- Carries an ultrasonic ranger on a servo that sweeps it 90° to each side, on a small robot car.
- Datum: top of the servo's horn, on the pan axis; y forward, z up, mm.
- Horn: two arms, 5.5 wide and 1.5 thick, with 2.0 holes at x ±9. A central M2 screw, head 4.0 wide and 1.6 high, is driven from above before the ranger goes on.
- Ranger: board 45 × 20 × 1.2, centred 16.3 above datum, front face at y −1. Holes are 41 × 16.6 apart. Parts on its front stand 3.2 high.
- Two round transducers, 16 diameter and 12 long, face forward at x ±13.
- A plug behind the board comes down to z 5.6.
- Everything must stay within 25 of the pan axis, or it meets walls first.
- Load: the ranger's 9 g, swung at 600° a second, and knocks in transit.
- 10,000 a year.

The loads are small, so the sweep radius and access for screws decide the shape. One ABS moulding joins a frame and a foot.

The frame is 46 × 26 mm and 2 mm thick, at y 3 to 5 mm. Its corners reach hypot(23, 5) = 23.5 mm from the axis, inside the 25 mm limit. Two 16.8 mm eyes let the transducers through and guard them against knocks from the side and from above. The transducers' front 6 mm stand bare ahead of the frame. They reach farthest from the axis, hypot(21, 11) = 23.7 mm, still inside the limit, and a knock from ahead meets them first and pulls on the board's four screws. Only 1.6 mm of plastic remains outside each eye, the frame's narrowest place.

Four studs, 4 mm long, hold the ranger's board off the frame and clear its 3.2 mm parts. Their 1.36 mm pilot holes take 1.7 mm tapping screws.

The foot is about 26 mm wide and stays below the plug. Two bosses lift it 2.3 mm above the horn, so the M2 head fits beneath, and a 4.6 mm hole lets the screw and driver pass. Screws from below the horn's arms enter these bosses.

The part in build123d (millimetres):

```python
"""Ranger mount. A frame with two eyes on a foot that is screwed to the servo's horn.

Z = 0 is the foot's underside, 2.3 above the top of the horn.
"""

from build123d import *

DOWN = (Align.CENTER, Align.CENTER, Align.MAX)
SIDES = (1, -1)  # right, left
HORN_PITCH = 18.0
HORN_BOSS_H = 2.3
FRAME_W, FRAME_H, FRAME_Y, FRAME_T, FOOT_W, FOOT_Y, STUD_L = 46.0, 26.0, 3.0, 2.0, 26.0, -6.0, 4.0
RANGER_Z = 14.0
RANGER_HOLES = (41.0, 16.6)
EYE_D = 16.0
EYE_PITCH = 26.0


def both(*spots):
    return [(s * x, y) for x, y in spots for s in SIDES]


RANGER_STUDS = [(a * RANGER_HOLES[0] / 2, RANGER_Z + b * RANGER_HOLES[1] / 2) for a in SIDES for b in SIDES]
PILOT_D = 1.36  # for 1.7 tapping screws
HORN_SCREW_WAY = 4.6

back = Plane.XZ.offset(-FRAME_Y)
with BuildPart() as mount:
    with BuildSketch(back):
        with Locations((0, FRAME_H / 2)):
            RectangleRounded(FRAME_W, FRAME_H, 3.5)
        with Locations(both((EYE_PITCH / 2, RANGER_Z))):
            Circle(EYE_D / 2 + 0.4, mode=Mode.SUBTRACT)
    extrude(amount=-FRAME_T)
    for y, narrower in ((FRAME_Y, -0.15), (FOOT_Y, 0.15)):
        with BuildSketch(Plane.XZ.offset(-y)):
            Rectangle(FOOT_W - 4 * narrower, FRAME_T - narrower, align=(Align.CENTER, Align.MIN))
    loft()
    with BuildSketch(back):
        with Locations(RANGER_STUDS):
            Circle(1.9)
    extrude(amount=STUD_L, taper=1)
    with BuildSketch(back.offset(STUD_L)):
        with Locations(RANGER_STUDS):
            Circle(PILOT_D / 2)
    extrude(amount=-STUD_L - 0.8, mode=Mode.SUBTRACT)
    with GridLocations(HORN_PITCH, 0, 2, 1):
        Cone(2.0, 2.1, HORN_BOSS_H, align=DOWN)
        Cylinder(PILOT_D / 2, 2 * (HORN_BOSS_H + FRAME_T), mode=Mode.SUBTRACT)
    Cylinder(HORN_SCREW_WAY / 2, 2 * FRAME_T + 1, mode=Mode.SUBTRACT)

result = mount.part
```
